Wanted: a long cover for the front of a robot's beam, over the rails, belt and home sensor of the cross slide. The slide grips round it from above and below.

Datum: middle of the beam's rail seat; distances ahead of it, in mm.
- It is held at its ends only, by M4 screws 247.5 left and right, 15.5 up and down. Spacer blocks under it can be shaped to suit.
- The carriage's shoulders pass behind it at 26.5. Its ears run past above and below, 41.5 from the middle.
- Inside, a sensor flag on the carriage reaches 36, and the fixed sensor 37, both at middle height. The sensor stands near the right end, 236 from the middle.
- The head's back passes in front at 50.

Running parts need 1.5 of air. If someone leans on the middle with 20 N, nothing may rub. Glue and solvent get on it. Make it for 600 machines a year.

The shape is the same all along, so it is an extrusion in 6063-T6, sawn to 506 and drilled with four 4.5 holes.

A flat strip cannot clear the flag and still close the gap at the carriage's shoulders. A shallow trough does both: its edges stand at 28, 1.5 in front of the shoulders, and its crown rises 12. With a wall of 2, the inside is at 38, so the flag has 2 and the sensor 1. The outside is at 40, which leaves room for button heads before the head's back at 50.

It is 80 wide, 1.5 short of the ears on each side.

The bent-in flanks also stiffen it. With about 1,500 mm⁴, 20 N in the middle of 495 mm bends it by F L³ / 48 E I = 0.5 mm, less than any gap. Two fine grooves run along the crown.

The part in build123d (millimetres):

```python
"""X cover. x runs along the beam; z = 0 lies at the cover's edges, 28 ahead of the rail seat."""

from build123d import *

DOWN = (0, 0, -1)
CLEAR = {3: 3.4, 4: 4.5, 5: 5.5, 6: 6.6, 8: 9}
COVER_T = 2
COVER_HALF, COVER_H, COVER_FLAT, COVER_SCREW = 40, 12, 28, 15.5
X_COVER_HALF = 253
X_COVER_SCREW = 247.5


def aim(point, way):
    """A place at point, with its z along way."""
    return Plane(Vector(*point), z_dir=way).location


def level(points, z):
    return [(x, y, z) for x, y in points]


def corners(x, y):
    return [(j * x, k * y) for j in (-1, 1) for k in (-1, 1)]


def mirrored(half):
    """A symmetric outline from its right half."""
    return half + [(-x, *rest) for x, *rest in reversed(half) if x]


def outline(points):
    """A polygon; a third number rounds that corner."""
    with BuildSketch() as shape:
        Polygon([p[:2] for p in points], align=None)
        for x, y, radius in (p for p in points if len(p) == 3):
            fillet(shape.vertices().sort_by_distance((x, y, 0))[0], radius)
    return shape.sketch


def prism(sketch, start, end, plane=Plane.XY, mode=Mode.ADD):
    extrude(plane.offset(start) * sketch, end - start, dir=plane.z_dir, mode=mode)


def pegs(points, way, d, length, mode=Mode.ADD):
    with Locations(*[aim(p, way) for p in points]):
        Cylinder(d / 2, length, align=(Align.CENTER, Align.CENTER, Align.MIN), mode=mode)


def holes(points, way, d, depth):
    pegs(points, way, d, depth, Mode.SUBTRACT)


def cover_outline(wall=0):
    """The cover's crowned section, or with wall the room inside it."""
    edge, crown = COVER_HALF - wall, COVER_H - wall
    return outline(mirrored([(edge, 0), (edge, crown - 4.5 + wall / 4, 3 - wall), (COVER_FLAT + 3, crown, 8 - wall)]))


def cover_section():
    with BuildSketch() as section:
        add(cover_outline())
        add(cover_outline(COVER_T), mode=Mode.SUBTRACT)
        with Locations((-COVER_FLAT + 1, COVER_H), (COVER_FLAT - 1, COVER_H)):
            Polygon((0, -0.2), (1.6, 0.2), (-1.6, 0.2), align=None, mode=Mode.SUBTRACT)
    return section.sketch


half = X_COVER_HALF
screw = X_COVER_SCREW
m = 4

with BuildPart() as part:
    prism(cover_section(), -half, half, Plane.YZ)
    holes(level(corners(screw, COVER_SCREW), COVER_H), DOWN, CLEAR[m], COVER_T)

result = part.part
```
